Hold a 12.5 x 12.5 x 45 cell in a 6 mm beam. Datum: underside, beam's centre plane; x toward the lamp; mm.

- Beam 31.5 up, 15 above the cell's foot. Cell's far face: x -2.6.
- Plate below: M3 screws at x 16.2, y ±11.4.
- Jaw, 16 wide, on a 6 x 24 pin at x 21, 11 up. Cam shaft, 5.97 journals, at x 21, 42 up. Both enter from +x.
- Spring plate on plane x 24 closes them in: 28.6 wide, 8 to 46.5 up, M2.5 screws at y ±11.4, beam height.
- Jaw's stop pin, 2.5: x 19.1, 47 up.
- Leaf spring, 8.5 wide, M2 screw, pushes the cell toward +y.
- Lever's 5 mm lug, tip at y 13.6, circles the cam shaft at radius 8: from 7° above level on the -x side, 80° downward. Stop it (260 N); its sprung 3 mm ball clicks at both ends.
- Stirrer below, 16 x 5; flow-cell tubes above.

1,000 yearly.

Two fixed walls locate the cell and two springs push it there, so one milled block carries walls, bearings and stops. It measures 34.2 x 29.2 x 52 mm, and 9.5 mm of cell stands out to grip.

The pocket is 12.8 mm wide with its floor 16.5 mm up and lead-ins at the top. The leaf sits in a recess of the -y wall. A rib beside it and a 15° ramp below guide the cell down. A pressed pin keeps the cell's foot in place, with 12.95 mm of room.

Pivot and cam shaft lie in notches 6.1 mm wide, open toward the spring plate, so jaw and shaft go in together.

On the +y face a groove 1.2 mm deep takes the lug; its ends are the stops, at about 52 MPa. Dimples 0.25 mm past each end make the ball press the lever on its stop.

A 19.4 x 6.2 mm window takes the stirrer, an 8 mm notch the tubes. Hard anodising resists journals and ball.

The model, in CadQuery:

```python
"""Holder body."""

import math
import cadquery as cq

beam_z = 86
dowel_press = 0.01  # dowel holes are reamed so much under size
base_z = 38
base_t = 11
land_h = 0.5
foot_z = base_z + base_t + land_h
foot_t = 5
body_z = foot_z + foot_t
body_x, body_half, body_h, body_r = (-7.5, 26.7), 14.6, 52, 3
beam_h = beam_z - body_z
pocket_x, pocket_w, pocket_floor = -2.6, 12.8, beam_h - 15  # standard cuvette 12.5 x 12.5 x 45, beam 15 above its floor
channel_x, channel_half = 9, 8.2
plate_x, plate_span = 24, (7.5, 50.5)
shaft_x = 21
pivot_h = 11
cam_h = 42
notch_w = 6.1
window_half, window_h, exit_d = 9.7, 6.2, 10
cuvette_x = pocket_x + 12.5 / 2
wall_mid = (body_half + channel_half) / 2
body_screw_x = 16.2
gully_d, gully_h = 8, 5
relief_r, lead_in = 3, 3.5
guide_w, ramp_angle = 2.4, 15  # a rib beside the side leaf and a ramp below it lead the cuvette to the floor
heel_d = 2.5
heel_gap = 12.95
floor_end = 14.2
heel_x = pocket_x + heel_gap + heel_d / 2
jaw_stop, jaw_stop_d = (19.1, 47), 2.5  # takes a knock on the cuvette, which would bend the spring plate; it is punched through to free the jaw
lever_droop, lever_swing = 8, 80
stop_r = 8
stop_lead = 15
stop_d = 5
stop_slot = 5.2
stop_depth = 1.2
dimple_r, dimple_past = 1.5, 0.25  # the dimples lie past both ends, so that the ball presses the lever on its stops
leaf_w = 8.5
leaf_h, leaf_screw_h = 29.5, 32.5
leaf_x = pocket_x + guide_w + 0.1 + leaf_w / 2  # the rib keeps it from turning


def block(x0, x1, half, z0, z1):
    return cq.Workplane("XY", origin=(x0, 0, z0)).box(x1 - x0, 2 * half, z1 - z0, centered=(False, True, False))


def across(x):
    """The plane seen along the beam, at x."""
    return cq.Workplane("YZ", origin=(x, 0, 0))


def rod(plane, places, d, length):
    return plane.pushPoints(places).circle(d / 2).extrude(length)


def body_screws():
    return [(body_screw_x, y) for y in (-wall_mid, wall_mid)]


def pocket_walls(recess=False):
    """Seen along the beam: two walls with lead-ins; beyond the rib, the one at -Y is recessed for the leaf."""
    half, over, foot = pocket_w / 2, body_h + 8, leaf_h - 0.5
    ramp = [(-channel_half, foot), (-half, foot - (channel_half - half) / math.tan(math.radians(ramp_angle)))]
    rib = [(-channel_half, body_h), (-half, body_h - lead_in)]
    return [(-half, pocket_floor), (half, pocket_floor), (half, body_h - lead_in), (channel_half, body_h), (channel_half, over), (-channel_half, over), *(ramp if recess else rib)]


def pocket_reliefs():
    """They clear the cuvette's corners."""
    return [(way * (channel_half - 0.2 - relief_r), pocket_floor + relief_r - 0.4) for way in (1, -1)]


def stop_track(past):
    """The end angles of the way of the lever's lug on the body, run on past both ends."""
    more = math.degrees(past / stop_r)
    start = 180 + lever_droop - stop_lead
    return start - more, start + lever_swing + more


def around_shaft(r, angle):
    a = math.radians(angle)
    return shaft_x + r * math.cos(a), cam_h + r * math.sin(a)


def stop_groove(plane):
    start, end = stop_track((stop_d - stop_slot) / 2)
    mid = (start + end) / 2
    inner, outer = stop_r - stop_slot / 2, stop_r + stop_slot / 2
    return (
        plane.moveTo(*around_shaft(outer, start))
        .threePointArc(around_shaft(outer, mid), around_shaft(outer, end))
        .tangentArcPoint(around_shaft(inner, end), relative=False)
        .threePointArc(around_shaft(inner, mid), around_shaft(inner, start))
        .tangentArcPoint(around_shaft(outer, start), relative=False)
        .close()
        .extrude(stop_depth)
    )


def dimples():
    return [around_shaft(stop_r, angle) for angle in stop_track(dimple_past)]


def rear():
    return cq.Workplane("XZ", origin=(0, body_half, 0))


x0, x1 = body_x
body = block(x0, x1, body_half, 0, body_h).edges("|Z and <X").fillet(body_r)
body = body.cut(block(floor_end, x1, channel_half, 0, body_h))
jaw_room = block(channel_x, floor_end, channel_half, pocket_floor, body_h + 8).edges("|X").fillet(relief_r + 0.1)
body = body.cut(jaw_room)

# the spring plate's seat, and notches for pivot pin and cam shaft
body = body.cut(block(plate_x, x1, body_half, *plate_span))
notches = (
    cq.Workplane("XZ")
    .pushPoints([(shaft_x + 5, h) for h in (pivot_h, cam_h)])
    .slot2D(10 + notch_w, notch_w)
    .extrude(body_half, both=True)
)
body = body.cut(notches)

pocket = across(pocket_x).polyline(pocket_walls()).close().extrude(floor_end - pocket_x)
body = body.cut(pocket).cut(rod(across(pocket_x), pocket_reliefs(), 2 * relief_r, floor_end - pocket_x))
leaf_recess = (
    across(pocket_x + guide_w)
    .polyline(pocket_walls(recess=True))
    .close()
    .extrude(channel_x - pocket_x)
    .edges("|X and <Y")
    .fillet(relief_r + 0.1)
)
body = body.cut(leaf_recess)

# room for a stirrer under the pocket
body = body.cut(block(x0, floor_end, window_half, -10, window_h).edges("|X").fillet(3.2))

# a gully for a flow cell's tubes
gully = rear().center(cuvette_x, body_h).slot2D(2 * gully_h, gully_d, 90).extrude(body_half / 2 + 2)
body = body.cut(gully)

body = body.cut(stop_groove(rear()))
for x, z in dimples():
    body = body.cut(
        cq.Workplane(
            obj=cq.Solid.makeCone(dimple_r, 0, dimple_r, cq.Vector(x, body_half - stop_depth, z), cq.Vector(0, -1, 0))
        )
    )

for hole in (
    rod(across(x0), [(0, beam_h)], exit_d, pocket_x - x0),
    rod(cq.Workplane("XY"), body_screws(), 3, 8),
    rod(cq.Workplane("XY"), [(heel_x, 0)], heel_d - dowel_press, pocket_floor),
    rod(across(plate_x), [(-wall_mid, beam_h), (wall_mid, beam_h)], 2.5, -7),
    rod(rear(), [jaw_stop], jaw_stop_d - dowel_press, body_half),
    rod(rear(), [(leaf_x, leaf_screw_h)], 4.5, body_half),  # for the screwdriver
    rod(cq.Workplane("XZ", origin=(0, -channel_half, 0)), [(leaf_x, leaf_screw_h)], 2, 4.5),
):
    body = body.cut(hole)

result = body
```
